- Left upright of a tilting rotary table. It carries one trunnion of the tilting head and houses the hand-cranked tilt gears.
- Datum: tilt axis and the flat joint with the base; "out" is away from the base. Millimetres.
- Base: flat side 60 to 120 below the axis, 69 in front to 140 behind, usable beyond 90 radius, except for the lock shoe's pocket, 28.6 wide, centred straight under the axis, and down to 110.3 below.
- Trunnion: 60 diameter. Its tilt wheel, 86 across, lies 33.15 to 51.15 out.
- Tilt worm: vertical, 42.15 out, 52 behind; enters from below through 33, top journal 12.
- Crank shaft: fore and aft, 19.65 out, 32 below; enters from behind through 22, front journal 10.
- M12 lock bolt, 86 below, pulls 27 kN. The head's rim then presses on the joint face with 16.6 kN, and the lock shoe's heel, 105 to 110 below, with the other 10.4 kN.
- End-stop pin: 8 diameter, 55 below.
- Fixed to the case: a 2 mm cover over the gears (six M5), a chip guard on the joint face (two M4), an M8 lifting eye and a 40 mm sealing cap in front, an M6 grease nipple and a 6 mm oiler.
- Machine table: 120 below.
- Coolant outside, grease inside. Nothing is machined after assembly.
- 600 a year.

The case has to hold three crossing shafts in line and take the lock's pull. I cast it in grey iron, with 1° draft and 3 mm of machining stock; 600 a year pays for the pattern. The lifting eye's boss stands about 6 mm proud of the front, across the draw, so the pattern needs a loose piece there.

It is 69.5 mm deep. The gear room opens outward and is 41.5 mm deep, so wheel and trunnion screws can be reached from outside. The 28 mm of iron behind it, with a 5 mm boss, gives the trunnion a 33 mm long bore. The tilt wheel runs 0.15 mm off that boss.

The worm bores are finished at fixed centres, the tilt worm's 52 mm from the tilt axis and the crank shaft's 22.5 mm from the tilt worm's, so the meshes need no setting but cannot be adjusted either. Two 8 mm dowels, about 100 mm apart, place the case on the base, because the trunnion bores cannot be machined in line later. Three M10 screws hold it.

The lock bolt passes below the gear room through solid iron, so its 27 kN does not bend a thin wall.

The model, in build123d:

```python
"""Gear case. x runs along the tilt axis, with the joint at -106 and out toward -x; y runs to the rear; z runs up from the machine table, with the tilt axis at 120."""

from functools import cache
from math import acos, atan2, cos, degrees, hypot, radians, sin, tan
from build123d import *

AXIS_Z = 120  # height of the tilt axis
DRAFT, STOCK = 1, 3  # castings
LEAD_IN = 1  # chamfer at the mouth of a casting's bore
PITCH = {4: 0.7, 5: 0.8, 6: 1, 8: 1.25, 10: 1.5, 12: 1.75, 16: 2}  # ISO coarse threads
CORE = {4: 3.3, 5: 4.2, 6: 5, 8: 6.8, 10: 8.5, 12: 10.2, 16: 14}
CLEAR = {4: 4.5, 5: 5.5, 6: 6.6, 8: 9, 10: 11, 12: 13}
FINE = 1.5  # pitch of the screwed bushes
FRONT = -69
KNEE_Z = 30
JOINT_X = -106
UPRIGHT_R = 53
EYE_Z, EYE_Y, EYE_X, CASE_EYE_X, EYE_BOSS_D = 27, -72, 120, -132, 24
OILER_X, OILER_ANGLE, OILER_D, OILER_L, OILWAY_D = 122, 153, 6, 6, 3
TRUNNION_D = 60
TRUNNION_L = 33.2
CHEEK_X = -JOINT_X - 0.05  # the tilting head's two faces stand this far either side of x = 0
DISC_X = CHEEK_X + TRUNNION_L
DOWEL_D = 8
CASE_X, CASE_Z, CASE_REAR, CASE_SHOULDER = -175.5, 3, 115, (78, 145)
CASE_KNEE, NIPPLE_AT, NIPPLE_SEAT, NIPPLE_WAY = (CASE_REAR, 118), 10, 12, 30
ROOM_X, ROOM_R, ROOM_Z, ROOM_REAR, THRUST_X, THRUST_D = -134, 45, 52, 70, -139, 72
CASE_SCREWS, CASE_SEAT_X, CASE_DOWELS = [(-46, 18), (96, 16), (96, 38)], -161, [(-29, 11), (70, 24)]
COVER_SCREWS = [(-45, 44), (40, 44), (79, 60), (79, 122), (42, 149), (-45, 95)]
CAP_X, CAP_Z, CAP_D, CAP_T, CAP_HOLE = -147, 70, 40, 7, 30
TILT_M, TILT_TEETH, TILT_FACE, TILT_WORM_D = 2, 40, 18, 24
INPUT_M = 1.5
INPUT_TEETH = 18
INPUT_WORM_D = 18
TILT_X, TILT_Y = -DISC_X - TILT_FACE / 2, (TILT_M * TILT_TEETH + TILT_WORM_D) / 2
INPUT_X, INPUT_Z = TILT_X + (INPUT_M * INPUT_TEETH + INPUT_WORM_D) / 2, 88
TILT_JOURNAL = 12
TILT_HALF = 14
TILT_TOP = 26
TILT_ROOM = 1
PLUG_D, PLUG_THREAD, PLUG_HEAD, PLUG_SEAT_Z, PLUG_THREAD_L = 33, 36, 46, 8, 15
INPUT_PILOT = 10
INPUT_TIP = -29
INPUT_NOSE = -17
BUSH_D = 22
BUSH_THREAD = 24
BUSH_HEAD = 40
BUSH_THREAD_L = 16
BUSH_SEAT = 60
STOP_R = 55
LOCK_R = 86
GUARD_IN = 78
GUARD_OUT = 88
GUARD_SCREWS = (237, 251)
UP, DOWN = (Align.CENTER, Align.CENTER, Align.MIN), (Align.CENTER, Align.CENTER, Align.MAX)


def polar(r, angle, about=(0, 0)):
    return about[0] + r * cos(radians(angle)), about[1] + r * sin(radians(angle))


def touch(point, r, side):
    """The angle at which a line from point (y, z) touches the circle r about the tilt axis."""
    y, z = point[0], point[1] - AXIS_Z
    return degrees(atan2(z, y) + side * acos(r / hypot(y, z)))


def facing(origin, z_dir, x_dir):
    return Location(Plane(origin, x_dir=x_dir, z_dir=z_dir))


def left(x):
    """A face that looks to -x; its own x runs to the front, its y upward."""
    return facing((x, 0, 0), (-1, 0, 0), (0, -1, 0))


def right(x):
    return facing((x, 0, 0), (1, 0, 0), (0, 1, 0))


def on_left(x, places):
    return [left(x) * Pos(-y, z) for y, z in places]


def on_right(x, places):
    return [right(x) * Pos(y, z) for y, z in places]


TILT_AXIS = (0, AXIS_Z)
FRONT_ANGLE = touch((FRONT, KNEE_Z), UPRIGHT_R, -1)
FRONT_NORMAL = (0, *polar(1, FRONT_ANGLE))
OILER_WAY = (0, *polar(1, OILER_ANGLE))
OILERS = [facing((x, *polar(UPRIGHT_R - 1, OILER_ANGLE, TILT_AXIS)), OILER_WAY, (1, 0, 0)) for x in (OILER_X, -OILER_X)]
EYES = [facing((x, EYE_Y, EYE_Z), (0, -1, 0), (1, 0, 0)) for x in (EYE_X, CASE_EYE_X)]
CAP_PLACE = facing((CAP_X, FRONT + 0.5 + (CAP_Z - KNEE_Z) * tan(radians(FRONT_ANGLE - 180) * -1), CAP_Z), FRONT_NORMAL, (1, 0, 0))
GUARD_R = (GUARD_IN + GUARD_OUT) / 2
GUARD_HOLES = [polar(GUARD_R, a, TILT_AXIS) for a in GUARD_SCREWS]
PLUG_PLACE = facing((TILT_X, TILT_Y, PLUG_SEAT_Z), (0, 0, -1), (1, 0, 0))
INPUT_LINE = facing((INPUT_X, TILT_Y, INPUT_Z), (0, 1, 0), (1, 0, 0))
NIPPLE_ANGLE = degrees(atan2(CASE_REAR - CASE_SHOULDER[0], CASE_SHOULDER[1] - CASE_KNEE[1]))
NIPPLE_PLACE = facing((TILT_X, *CASE_SHOULDER), (0, *polar(1, NIPPLE_ANGLE)), (1, 0, 0)) * Pos(0, NIPPLE_AT, -2.5)


def hole(d, depth, above=0):
    """A plain hole down from each current location."""
    with Locations((0, 0, above)):
        Cylinder(d / 2, depth + above, align=DOWN, mode=Mode.SUBTRACT)


def lead_in(d, size=LEAD_IN):
    Cone(d / 2, d / 2 + size, size, align=DOWN, mode=Mode.SUBTRACT)


def oilway(depth):
    """A ball oiler's seat, and the way on from it."""
    hole(OILER_D, OILER_L, above=2)
    hole(OILWAY_D, depth)


def tapped(d, depth):
    """A blind ISO thread, drilled three pitches deeper."""
    hole(d, depth)
    hole(CORE[d], depth + 3 * PITCH[d])


def gear_room():
    with BuildSketch() as room:
        with Locations(TILT_AXIS):
            Circle(ROOM_R + 0.5)
        Polygon((-56, ROOM_Z), (ROOM_REAR, ROOM_Z), (ROOM_REAR, 131), (0, 131), (0, 87), (-50, 87), align=None)
        fillet(room.vertices().filter_by(lambda v: v.Y < 140 and v.X != 0), 4)
    return room.sketch


@cache
def case_casting():
    front, crown, back = (polar(UPRIGHT_R, a, TILT_AXIS) for a in (FRONT_ANGLE, 100, touch(CASE_SHOULDER, UPRIGHT_R, 1)))
    open_side = Plane.YZ.offset(CASE_X - STOCK)
    with BuildPart() as casting:
        with BuildSketch(open_side) as side:
            with BuildLine():
                Polyline(back, CASE_SHOULDER, CASE_KNEE, (CASE_REAR, CASE_Z), (FRONT, CASE_Z), (FRONT, KNEE_Z), front)
                ThreePointArc(front, crown, back)
            make_face()
            fillet(side.vertices().group_by(Axis.Y)[0], 3)
            fillet([side.vertices().sort_by_distance(p)[0] for p in (CASE_SHOULDER, CASE_KNEE, (FRONT, KNEE_Z))], 20)
        extrude(amount=JOINT_X - CASE_X + 2 * STOCK, taper=DRAFT)
        with BuildSketch(open_side):
            add(gear_room())
        extrude(amount=ROOM_X - CASE_X + STOCK, taper=DRAFT, mode=Mode.SUBTRACT)
        fillet(casting.faces().filter_by(Axis.X).sort_by(Axis.X)[1].edges(), 3)
        with Locations(left(ROOM_X) * Pos(TILT_AXIS)):
            Cone(THRUST_D / 2 + 1, THRUST_D / 2, ROOM_X - THRUST_X + 2, align=UP)
        with Locations(EYES[1] * Pos(0, 0, -8)):
            Cone(EYE_BOSS_D / 2 + 3, EYE_BOSS_D / 2 - 1, 10, align=UP)
    return casting.part


with BuildPart() as case:
    add(case_casting())
    split(bisect_by=Plane.YZ.offset(CASE_X))
    split(bisect_by=Plane.YZ.offset(JOINT_X), keep=Keep.BOTTOM)
    with Locations(left(THRUST_X) * Pos(TILT_AXIS)):
        hole(THRUST_D + 4, 0, above=5)
        hole(TRUNNION_D, JOINT_X - THRUST_X)
        lead_in(TRUNNION_D)
    with Locations(*on_left(CASE_SEAT_X, CASE_SCREWS)):
        hole(CLEAR[10], JOINT_X - CASE_SEAT_X)
        hole(18, 0, above=CASE_SEAT_X - CASE_X)
    with Locations(*on_left(CASE_X, COVER_SCREWS)):
        tapped(5, 10)
    with Locations(*on_right(JOINT_X, [(0, AXIS_Z - LOCK_R)])):
        hole(CLEAR[12], JOINT_X - CASE_X)
    with Locations(*on_right(JOINT_X, [*CASE_DOWELS, (0, AXIS_Z - STOP_R)])):
        hole(DOWEL_D, 15)
    with Locations(*on_right(JOINT_X, GUARD_HOLES)):
        tapped(4, 9)
    with Locations(PLUG_PLACE):  # the tilt worm's bore, from below
        hole(PLUG_HEAD + 1, 0, above=PLUG_SEAT_Z)
        hole(PLUG_THREAD, PLUG_THREAD_L + 2)
        hole(PLUG_THREAD - FINE, PLUG_THREAD_L + 6)
        hole(PLUG_D, AXIS_Z + TILT_HALF + TILT_ROOM - PLUG_SEAT_Z)
        hole(TILT_JOURNAL, AXIS_Z + TILT_TOP + TILT_ROOM - PLUG_SEAT_Z)
    with Locations(INPUT_LINE * Pos(0, 0, BUSH_SEAT)):  # the input shaft's bore, from behind
        hole(BUSH_HEAD + 2, 0, above=5)
        hole(BUSH_THREAD, BUSH_THREAD_L + 2)
        hole(BUSH_THREAD - FINE, BUSH_THREAD_L + 6)
        hole(BUSH_D, BUSH_SEAT - INPUT_NOSE + 1)
        hole(INPUT_PILOT, BUSH_SEAT - INPUT_TIP + 2)
    with Locations(NIPPLE_PLACE):  # grease goes onto the tilt worm, and down it to the input worm
        hole(NIPPLE_SEAT, 0, above=4)
        tapped(6, 8)
        hole(OILWAY_D, NIPPLE_WAY)
    with Locations(CAP_PLACE):
        hole(CAP_D, CAP_T, above=2)
        hole(CAP_HOLE, 16)
    with Locations(EYES[1]):
        hole(EYE_BOSS_D + 6, 0, above=3)
        tapped(8, 15)
    with Locations(OILERS[1]):
        oilway(UPRIGHT_R - TRUNNION_D / 2)

result = case.part
```
